- Fixed to a gate post, it receives the leaf's latch bar, stops the leaf and carries a falling pawl.
- Datum: the pawl's pivot, where its washer meets this piece. Directions: forward to the user, right to the post.
- Post: 32 mm, its centre 29.5 mm right and 26.4 mm back. Leaf edge: 11.9 mm left.
- Bar: 8 mm, running left to right; when shut, 11.5 mm forward and level with the pivot. It may arrive 5 mm higher or 5 mm lower.
- Pawl: 3 mm thick, 2 to 5 mm right, on an M4 bolt. It needs a flat stop 8.4 mm back, from 13 mm below to 26 mm above the pivot.
- Padlock: 6 mm shackle through the pawl, 25.5 mm forward and 20 mm up.
- 100 N on the bar, either way.
- Outdoors; 10,000 a year.

Two flat faces at right angles do everything: one across the bar, one toward the post. So it is an angle stamped from 2.5 mm galvanised DX51D sheet with a single bend.

The cheek has a slot 16 mm high, from 6 mm below the pivot to 10 mm above, so a bar that stands 5 mm high still has 1 mm over it. The slot's end stops the leaf. Its mouth flares to 25.5 mm, mostly downward, and the lower jaw lifts a sagging bar. Holes of 4.5 and 7.5 mm take bolt and shackle.

The base is 28 mm wide and laps the post by 12 mm, where it is welded. Its front is the pawl's stop in both positions. A 100 N push bends it over about 27 mm: 100 x 27 / 66 = 41 MPa across its 63 mm height, which soft sheet bears.

The part in CadQuery (millimetres):

```python
"""Catch body. An angle: the base is welded to the post, the cheek carries the pawl."""

from math import cos, radians, sin, sqrt
import cadquery as cq

POST_D = 32
ROD_D = 8
FLAG_L = 30
FLAG_T = 2.5
KNUCKLE_BORE = 6.5
FLAG_ANGLE = 36  # the post flags stand radially, turned toward the opening side
DROOP = 5  # the bar stands so much higher until the leaf's weight takes up play and bends post and mesh
CATCH_W, CATCH_TOP, CATCH_BOTTOM = 28, 46, -17
CATCH_LAP = 12  # the base reaches so far over the post
CATCH_BEND_R, CORNER_R = 2, 2
BAR_REACH, CHEEK_REACH, CHEEK_SLOPE = 11.5, 34, 20
SLOT_TOP, SLOT_BOTTOM = DROOP + ROD_D / 2 + 1, -ROD_D / 2 - 2
MOUTH_TOP, MOUTH_BOTTOM = 12, -13.5  # the lower jaw picks up a leaf that has sagged by 9 more
CATCH_T = 2.5
HUB_R = 7
PADLOCK_D, PADLOCK_AT = 7.5, (25.5, 20)  # for a 6 shackle
BOLT_HOLE = 4.5
HINGE_Y = (-(POST_D / 2 + FLAG_L) * sin(radians(FLAG_ANGLE))
           - (KNUCKLE_BORE + FLAG_T) / 2 * cos(radians(FLAG_ANGLE)))
LEAF_Y = HINGE_Y + (ROD_D - KNUCKLE_BORE) / 2
BAR_Y = LEAF_Y - ROD_D
PIVOT_Y = BAR_Y + BAR_REACH
BASE_GAP = -PIVOT_Y - sqrt(CATCH_LAP * (POST_D - CATCH_LAP)) - CATCH_T  # pivot to the face of the catch's base
SIDE = cq.Plane(origin=(CATCH_W, 0, 0), xDir=(0, -1, 0), normal=(-1, 0, 0))  # the latch's side view


def rounded(corners):
    """A sketch from corners (x, y) or (x, y, radius)."""
    points = [corner[:2] for corner in corners]
    outline = cq.Sketch().polygon(points + points[:1])
    for x, y, radius in (corner for corner in corners if len(corner) == 3):
        outline = outline.vertices(cq.selectors.NearestToPointSelector((x, y, 0))).fillet(radius).reset()
    return outline


def cheek_outline(back):
    """The catch's cheek, from `back` forward. The end of its flared slot stops the bar."""
    stop, flare = BAR_REACH - ROD_D / 2, BAR_REACH + ROD_D / 2
    return [(back, CATCH_BOTTOM), (CHEEK_REACH, CATCH_BOTTOM, CATCH_T / 2), (CHEEK_REACH, MOUTH_BOTTOM, CATCH_T / 2),
            (flare, SLOT_BOTTOM, CORNER_R), (stop, SLOT_BOTTOM, ROD_D / 2), (stop, SLOT_TOP, ROD_D / 2),
            (flare, SLOT_TOP, CORNER_R), (CHEEK_REACH, MOUTH_TOP, CORNER_R),
            (CHEEK_REACH, CATCH_TOP - CHEEK_SLOPE, HUB_R), (CHEEK_REACH - CHEEK_SLOPE, CATCH_TOP, HUB_R), (back, CATCH_TOP)]


angle = (
    cq.Workplane("XY", origin=(0, 0, CATCH_BOTTOM))
    .placeSketch(rounded([(-CATCH_T, -CHEEK_REACH), (0, -CHEEK_REACH), (0, BASE_GAP, CATCH_BEND_R),
                          (CATCH_W - CATCH_T, BASE_GAP), (CATCH_W - CATCH_T, BASE_GAP + CATCH_T),
                          (-CATCH_T, BASE_GAP + CATCH_T, CATCH_BEND_R + CATCH_T)]))
    .extrude(CATCH_TOP - CATCH_BOTTOM)
)
cheek = (
    cq.Workplane(SIDE)
    .placeSketch(rounded(cheek_outline(-BASE_GAP - CATCH_T)))
    .extrude(2 * CATCH_W)
)
holes = (
    cq.Workplane(SIDE)
    .circle(BOLT_HOLE / 2)
    .pushPoints([PADLOCK_AT])
    .circle(PADLOCK_D / 2)
    .extrude(2 * CATCH_W)
)

result = angle.intersect(cheek).cut(holes)
```
